- Closes the outlet under a turning pill wheel; swings down 80° to drop a dose of up to 5 g.
- Datum: wheel axis, x sideways, y up; z rearward from the gate motor's mounting face.
- Pivot at (13.5, -81.8), parallel to the wheel axis. Motor shaft: 3 mm D, 2.5 over the flat, ending at z 10.
- Rear bearing: 3.2 mm bore, z 49.5 to 57.
- Outlet in the wheel's fixed case: 17 mm wide at its rear, widening 0.6° a side forward to 17.65, centred on x 0, z 14 to 45. Pills slide on the case's inside, radius 77.8 at z 14, widening 0.6° rearward, and arrive from the pivot's side. There the case is bevelled down to the outlet, to 0.45 mm under that track at the front and 0.6 at the rear; past the outlet it lies 0.75 mm under the track and rises back to it over 20 mm.
- Frame floor, z 0 to 2.5, has a curved slot 4.4 wide at radius 16 from the pivot; its ends limit the swing. They lie at 53.7° and 146.3°, counted upward from the x direction that leads away from the outlet, so a 3.5 mm finger stops with its centre at 60° and 140°. End switches lie at z -5.8 to 0.
- Frame pads at z 4.05 can take a forward push.
- Food contact; 20,000 a year.

A flap, its pivot and its switch finger can be one piece of acetal, which slides well against pills and in its plain rear bearing. The D bore presses straight onto the motor's shaft, and a 3 mm stub runs in the bearing behind.

The flap follows the pills' track and clears the outlet by 0.3 mm at each side. Where pills arrive, it lies 0.4 mm under the track, so an edge of a half tablet is less likely to catch. But the case's bevel ends up to 0.2 mm lower than the flap's edge, and a sharp corner that dips into the gap could still catch on a square edge there. So that edge of the flap has a round over its whole length, 0.5 mm at the rear and, by the taper, 0.8 mm at the outlet's front: it begins at least 0.3 mm below the bevel's end, and leads such a corner up. The flap rises to the track at the far side and ends in a bevel, which lets the wheel back off after a jam.

The 3.5 mm finger passes through the frame's slot and works both switches; the slot's ends take the stopping load. The front hub lies 0.15 mm behind the frame's pads, so they, and not the motor's shaft, take a hard push on the flap.

Finger and bore face the front, and flap and hub taper 0.6° rearward, so the mould needs no slide.

CAD program (CadQuery, mm):

```python
"""Gate. It sits on its motor's shaft. The motor runs on past each switch until the finger lies on its stop; open, the flap hangs down, its tip about 3 mm in from the outlet's edge.
Here x and y start at the pivot, and z 46 is the motor's mounting face, the brief's z 0."""

import math
import cadquery as cq

DRAFT = 0.6
SLOPE = math.tan(math.radians(DRAFT))
PLAY = 0.3
FLOOR_BACK = 48.5
POCKET_BACK = 90.5
CASE_R = 77.8
CASE_FRONT = 59.9
TEETH_FRONT = 50.2
WEB = 56
WEB_BACK = 58
OUTLET = 8.5
STEP_ON = 0.4
BEVEL = 1.2
EDGE_ROUND = 0.5  # its radius at the rear; on the pivot's side, where pills arrive, the case's bevel ends up to 0.2 lower than the flap's edge
GATE_PIVOT = cq.Vector(13.5, -81.8)
GATE_HUB = 6.6
GATE_STUB = 3
GATE_BEARING = (95.5, 100)
FINGER_ANGLE, FINGER_R, FINGER_D, FINGER_TIP = 60, 16, 3.5, 41.5


def polar(r, angle):
    return cq.Vector(r * math.cos(math.radians(angle)), r * math.sin(math.radians(angle)))


def root_r(d, long):
    """The radius at the root of a drafted round post, d across at the tip."""
    return d / 2 + long * SLOPE + 0.04


def case_r(z):
    """The radius that the pills slide on."""
    return CASE_R + (z - CASE_FRONT) * SLOPE


def track(x, z, deep=0.0):
    """A point of the pills' track at the outlet, or that far under it."""
    return cq.Vector(x, -math.sqrt((case_r(z) + deep) ** 2 - x**2))


def d_bore():
    """For the N20's 3 mm D shaft, 2.5 over the flat."""
    return cq.Sketch().circle(1.5 - 0.04).push([(0, 2)]).rect(4, 2, mode="s").reset()


def flap_front():
    """Ahead of the wheel's case, the flap is cut back to its neck."""
    long = CASE_FRONT + PLAY - FLOOR_BACK
    return (
        cq.Workplane("XY", origin=(-3 - GATE_PIVOT.x, -82.5 - GATE_PIVOT.y, FLOOR_BACK))
        .rect(18 + 2 * long * SLOPE, 15 + 2 * long * SLOPE)
        .extrude(long, taper=DRAFT)
    )


front, back, finger = TEETH_FRONT, POCKET_BACK + PLAY, polar(FINGER_R, FINGER_ANGLE)
edge = OUTLET - PLAY + (back - front) * SLOPE
top = [track(x, front, deep) - GATE_PIVOT for x, deep in ((edge, STEP_ON), (BEVEL / 2, STEP_ON / 2), (BEVEL - edge, 0), (-edge, 0.9))]

outline = (
    cq.Sketch()
    .arc(top[0], top[1], top[2])
    .segment(top[3])
    .segment(cq.Vector(top[3].x, 1.8))
    .segment(cq.Vector(-8, 0.9))
    .segment(cq.Vector(-0.5, -1.9))
    .segment(cq.Vector(-0.5, 1.9))
    .segment(cq.Vector(top[0].x, 2.4))
    .close()
    .assemble()
    .vertices(cq.selectors.NearestToPointSelector(top[0].toTuple()))
    .fillet(EDGE_ROUND + (back - front) * SLOPE)  # the taper thins it to EDGE_ROUND at the rear
    .reset()
)
flap = (
    cq.Workplane("XY", origin=(0, 0, front))
    .placeSketch(outline)
    .extrude(back - front, taper=DRAFT)
    .cut(flap_front())
)

# hub, stub and bearing pin
stub_back = GATE_BEARING[0] - PLAY
hub = (
    cq.Workplane("XZ")
    .polyline(
        [
            (0, front),
            (root_r(GATE_HUB, WEB_BACK - front), front),
            (GATE_HUB / 2, WEB_BACK),
            (root_r(GATE_STUB + 0.4, stub_back - WEB_BACK), WEB_BACK),
            (GATE_STUB / 2 + 0.2, stub_back),
            (GATE_STUB / 2, stub_back),
            (GATE_STUB / 2, GATE_BEARING[1] - 0.4),
            (GATE_STUB / 2 - 0.4, GATE_BEARING[1]),
            (0, GATE_BEARING[1]),
        ]
    )
    .close()
    .revolve(360, (0, 0), (0, 1))
)

arm = (
    cq.Workplane("XY", origin=(0, 0, front))
    .center(finger.x / 2, finger.y / 2)
    .slot2D(FINGER_R + 4.2, 4.2, FINGER_ANGLE)
    .extrude(3)
)
# works both end switches
pin = cq.Workplane("XY", origin=(finger.x, finger.y, FINGER_TIP)).circle(FINGER_D / 2).extrude(front - FINGER_TIP)

bore = cq.Workplane("XY", origin=(0, 0, front)).placeSketch(d_bore()).extrude(WEB + 0.5 - front)
lead_in = cq.Workplane(obj=cq.Solid.makeCone(2.9 / 2 + 0.3, 2.9 / 2, 0.3, pnt=cq.Vector(0, 0, front)))

result = flap.union(hub).union(arm).union(pin).cut(bore).cut(lead_in)
```
